Between a robot's cast elbow housing and its cover, dust and splashing water must be kept out to IP54. Grease and coolant can reach the joint.

Positions are in mm from the elbow's axis, in the plane of the seam.

- Both faces are flat and machined. Their outline is a band round two circles: radius 99.35 at (0, 0) and radius 80.35 at (−72, 54).
- The housing's wall is 7 wide at the seam, the cover's 4.5.
- M5 screws pass at (−143, 31), (−66, −62), (70, −58), (52, 75) and (−52, 122), through bosses 17 in diameter on the housing and 21 on the cover.
- When tightened, the faces stand 0.8 apart.
- The cover is removed for service, so the gasket must stay in one piece and locate itself.
- 300 a year.

Flat faces and a constant gap allow a plain sheet gasket. NBR stands grease and coolant, and 1 mm sheet squeezed to 0.8 mm gives 20% compression.

The band follows the seam's outline and is 7 mm wide, like the housing's wall. The cover presses on 4.5 mm of it.

The screws lie 5.7 to 9.5 mm in from the edge, so their holes would break out of the inner edge of a 7 mm band. Each hole, 5.5 mm in diameter, therefore gets a ring 13 mm across that merges with the band. The rings seal round the screws and let them hold the gasket in place while the cover goes on. They stay inside the bosses on both sides. At (−143, 31) the ring stands 0.8 mm past the outline, which does no harm.

The model, in OpenSCAD:

```openscad
/* Elbow gasket. */

$fn = 360;

GASKET = 1;
CLEARANCE = 5.5;  // M5

GEAR_DISTANCE = 1.5 * (96 + 24) / 2;  // module, wheel, pinion
J3_MOTOR = GEAR_DISTANCE * [-0.8, 0.6];
ELBOW_SEAM = 76;
ELBOW_WALL = 7;
EGG = [[0, 0, 106], [J3_MOTOR.x, J3_MOTOR.y, 87]];  // u, v, r
EGG_LEAN = tan(5);
EGG_SEAM = ELBOW_SEAM * EGG_LEAN;
ELBOW_COVER_SCREWS = [[-143, 31], [-66, -62], [70, -58], [52, 75], [-52, 122]];

// The outline of lines and arcs round the egg's circles, moved inward.
module band(inset) {
    hull()
        for (c = EGG)
            translate([c[0], c[1]])
                circle(r = c[2] - inset);
}

module at_screws() {
    for (p = ELBOW_COVER_SCREWS)
        translate(p)
            children();
}

linear_extrude(height = GASKET)
    difference() {
        union() {
            difference() {
                band(EGG_SEAM);
                band(EGG_SEAM + ELBOW_WALL);
            }
            at_screws() circle(r = 6.5, $fn = 96);
        }
        at_screws() circle(d = CLEARANCE, $fn = 96);
    }
```
